- Turning top of a drone's outrunner motor: it joins shaft, magnet ring and rotor.
- Datum: the upper face, on the shaft's axis; z up.
- The rotor's yoke stands on z = 0, held by four M6 screws at x = ±21, y = ±12.
- Shaft: 20 mm, 20.04 where the cap sits, pressed in from above until its head, 25.9 mm across and 3 mm high, rests on z = 0. The bearing's inner ring, 27 mm across, ends at z = −13 and has to be clamped.
- Magnet ring: steel, 142 mm inside and 148 outside, its top at z = −9. It has six countersunk holes for M3 at z = −14, 60° apart; its magnets end at z = −19.
- Fixed windings reach up to z = −14.5 and out to 64 mm radius.
- Also fixed: the bearing's tower, 50 mm across, up to z = −13, and the stator's iron, 134 mm across, up to z = −20.
- Loads: 576 N of lift, 36.2 N·m, 2,433 rpm.
- The windings need a flow of cooling air, which enters at the motor's foot. Rain falls on the cap.
- Outdoors, 0 to 40 °C, farm chemicals.
- 800 a year.

Magnets and shaft must run true to each other, so I turn the bore and the magnet ring's seat in one chucking, from 6061-T6 bar. Milling then opens the hollows.

A boss reaches down to z = −13 and bears on the bearing's inner ring. The skirt is 142.04 mm across for a press fit in the ring. Six M3 screws back up the fit; alone they would carry 36.2 / (6 × 0.071) = 85 N each.

The cap is also the fan. Six ribs, 5 mm wide, stand between pockets under a closed 3 mm skin and throw the air outward. It leaves through twelve outlets, 24 mm wide, between the ring's top and that skin. The rim is 166 mm across and overhangs the ring by 9 mm, so rain drips off outside. The ring's screws enter the skirt between outlets, in line with the ribs.

Over the windings 2.5 mm of height and 2 mm of radius stay free, over the bearing's tower 1 mm of height, and between skirt and stator iron 2 mm. The four M6 threads are 12 mm long.

The model, in FreeCAD:

```python
"""Motor cap. Its upper face, the brief's z = 0, lies at z = 107 here."""

import FreeCAD as App
import Part
from FreeCAD import Vector
from math import asin, cos, radians, sin

BOTH = (1, -1)
Z = Vector(0, 0, 1)
SHAFT_D = 20
BEARING_W = 12
BEARING_Z = (58, 82)
TOWER_TOP = BEARING_Z[1] + BEARING_W
RING_BORE = 142
RING_Z = (60, 98)
CAP_D, CAP_UNDER, CAP_TOP, CAP_SKIN, CAP_RIBS, CAP_RIB_W, CAP_POCKET = 166, 95, 107, 3, 6, 5, (32, 66)
CAP_SKIRT, FAN_OUTLETS, FAN_OUTLET_W, RING_SCREW_Z = 89, 12, 24, 93  # under the cap's rim
SHAFT_HEAD_D = 26
PRESS = 0.04
YOKE_SCREWS = [(sx * 21, sy * 12) for sx in BOTH for sy in BOTH]
LEAD_IN = 0.5


def polar(r, angle, z=0):
    return Vector(r * cos(angle), r * sin(angle), z)


def round_corners(prism, r):
    """Rounds the upright edges of a prism."""
    return prism.makeFillet(r, [e for e in prism.Edges if e.BoundBox.ZLength > 1])


def turned(profile):
    """Revolves corners (diameter, z) about z."""
    points = [Vector(d / 2, 0, z) for d, z in profile]
    return Part.Face(Part.makePolygon(points + points[:1])).revolve(Vector(0, 0, 0), Z, 360)


SKIRT_D = RING_BORE + PRESS
CAP_OUTSIDE = [(SKIRT_D - 2 * LEAD_IN, CAP_SKIRT), (SKIRT_D, CAP_SKIRT + LEAD_IN), (SKIRT_D, RING_Z[1]), (CAP_D - 10, RING_Z[1]), (CAP_D, CAP_TOP - 4), (CAP_D, CAP_TOP - 1), (CAP_D - 2, CAP_TOP)]
CAP_INSIDE = [(SHAFT_D + 2 * LEAD_IN, CAP_TOP), (SHAFT_D, CAP_TOP - LEAD_IN), (SHAFT_D, TOWER_TOP), (SHAFT_HEAD_D, TOWER_TOP), (SHAFT_HEAD_D, CAP_UNDER), (2 * CAP_POCKET[1], CAP_UNDER), (2 * CAP_POCKET[1], CAP_SKIRT)]
CAP_HOLES = [Part.makeCylinder(6 / 2, CAP_TOP - CAP_UNDER, Vector(x, y, CAP_UNDER)) for x, y in YOKE_SCREWS]
RING_SCREWS = [polar(1, radians((k + 0.5) * 360 / CAP_RIBS)) for k in range(CAP_RIBS)]
SKIRT_HOLES = [Part.makeCylinder(3 / 2, 5.5, out * (SKIRT_D / 2) + Z * RING_SCREW_Z, out * -1) for out in RING_SCREWS]


def cap_pocket():
    """The room between two of the ribs that fan the windings."""
    r0, r1 = CAP_POCKET
    a0, a1 = [radians(180 / CAP_RIBS) - asin(CAP_RIB_W / 2 / r) for r in CAP_POCKET]
    wire = Part.Wire([
        Part.Arc(polar(r1, -a1, CAP_UNDER), polar(r1, 0, CAP_UNDER), polar(r1, a1, CAP_UNDER)).toShape(),
        Part.LineSegment(polar(r1, a1, CAP_UNDER), polar(r0, a0, CAP_UNDER)).toShape(),
        Part.Arc(polar(r0, a0, CAP_UNDER), polar(r0, 0, CAP_UNDER), polar(r0, -a0, CAP_UNDER)).toShape(),
        Part.LineSegment(polar(r0, -a0, CAP_UNDER), polar(r1, -a1, CAP_UNDER)).toShape(),
    ])
    return round_corners(Part.Face(wire).extrude(Z * (CAP_TOP - CAP_SKIN - CAP_UNDER)), 6.5)


def fan_outlet():
    """A way out under the rim for the air that comes in by the base and rises through the windings."""
    x0, x1 = CAP_POCKET[1] - 12, CAP_D / 2 + 7
    box = Part.makeBox(x1 - x0, FAN_OUTLET_W, CAP_TOP - CAP_SKIN - CAP_SKIRT, Vector(x0, -FAN_OUTLET_W / 2, CAP_SKIRT))
    return round_corners(box, 6.5).rotated(Vector(0, 0, 0), Z, 180 / FAN_OUTLETS)


# turned so that the seam of the skirt falls in a fan outlet
cap = turned(CAP_OUTSIDE + CAP_INSIDE).rotated(Vector(0, 0, 0), Z, 180 / FAN_OUTLETS)
pocket = cap_pocket()
for k in range(CAP_RIBS):
    cap = cap.cut(pocket.rotated(Vector(0, 0, 0), Z, k * 360 / CAP_RIBS))
outlet = fan_outlet()
for k in range(FAN_OUTLETS):
    cap = cap.cut(outlet.rotated(Vector(0, 0, 0), Z, k * 360 / FAN_OUTLETS))
for hole in CAP_HOLES + SKIRT_HOLES:
    cap = cap.cut(hole)

result = cap.removeSplitter()
Part.show(result)
```
